Between a motor and its gear, a ball bearing locates the shaft lengthwise. This part keeps the bearing in place and the gear's grease out of the motor.

Datum: the bearing's front face, z = 0, gear toward +z.

- Bearing: outer ring from Ø43 to Ø47. The inner ring, up to Ø39, and a Ø38 clip in front of it turn with the shaft.
- Housing: Ø65 recess whose floor is level with z = 0, with three M3 threads on Ø56.
- Shaft: Ø35, sealed by a standard lip seal, 35 × 42 × 4 mm.
- The gear's hub, Ø43, turns at z = 5.5. Outside it, over the screws, the gear turns at z = 9.5. Nothing may touch either.
- Thrust along the shaft: up to 430 N, either way.
- Two in each machine; 2,000 a year.

Clamp and seal carrier fit in one ring, which saves length between motor and gear. It is turned from 6061 bar. The load is small: 430 N over three screws is 143 N each.

The ring is 5 mm thick and so clears the turning hub by 0.5 mm. The three M3 screws lie outside the hub, where cap heads, 3 mm high, would clear the gear by 1.5 mm. Countersunk heads lie flush and leave 4.5 mm, so the screws are countersunk.

The seal's seat, Ø42 and 4 mm deep, opens toward the gear. A 1 mm lip behind it stops the seal. The lip's bore is Ø40.6: it reaches over the bearing's outer ring but stays clear of the inner ring and the clip.

The outside, Ø64.96, centres the seal in the housing's recess. The flat back lies on the recess floor and the bearing together, so tolerances must leave the bearing slightly proud for a sure clamp. Sealant on that face closes the way round the outside to grease.

CAD program (CadQuery, mm):

```python
"""Bearing retainer 40. Gear toward +z; the bearing's front face, the brief's z = 0, lies at z = -6.5 here."""

import cadquery as cq

CLEAR = {3: 3.4}
LEAD_IN = 0.5
PILOT_PLAY = 0.04

SEAL_W = 4
BEARING_W = 7
FRONT_BEARING = -13.5
RETAINER_Z, RETAINER_TOP = FRONT_BEARING + BEARING_W, -1.5

shaft_d = 35
bearing_d = shaft_d + 12
seal_d = shaft_d + 7
retainer_d = bearing_d + 18
screw_circle = bearing_d + 9

# It clamps the locating bearing's outer ring and carries the lip seal.
r, seal, floor = (retainer_d - PILOT_PLAY) / 2, seal_d / 2, RETAINER_TOP - SEAL_W
section = [
    (seal, RETAINER_TOP - 0.3),
    (seal + 0.3, RETAINER_TOP),
    (r, RETAINER_TOP),
    (r, RETAINER_Z + LEAD_IN),
    (r - LEAD_IN, RETAINER_Z),
    (seal - 0.7, RETAINER_Z),
    (seal - 0.7, floor),
    (seal, floor),
]

part = cq.Workplane("XZ").polyline(section).close().revolve(360, (0, 0, 0), (0, 1, 0))

# three countersunk screws
result = (
    part.copyWorkplane(cq.Workplane("XY", origin=(0, 0, RETAINER_TOP)))
    .polarArray(screw_circle / 2, 0, 360, 3)
    .cskHole(CLEAR[3], 6.74, 90)
)
```
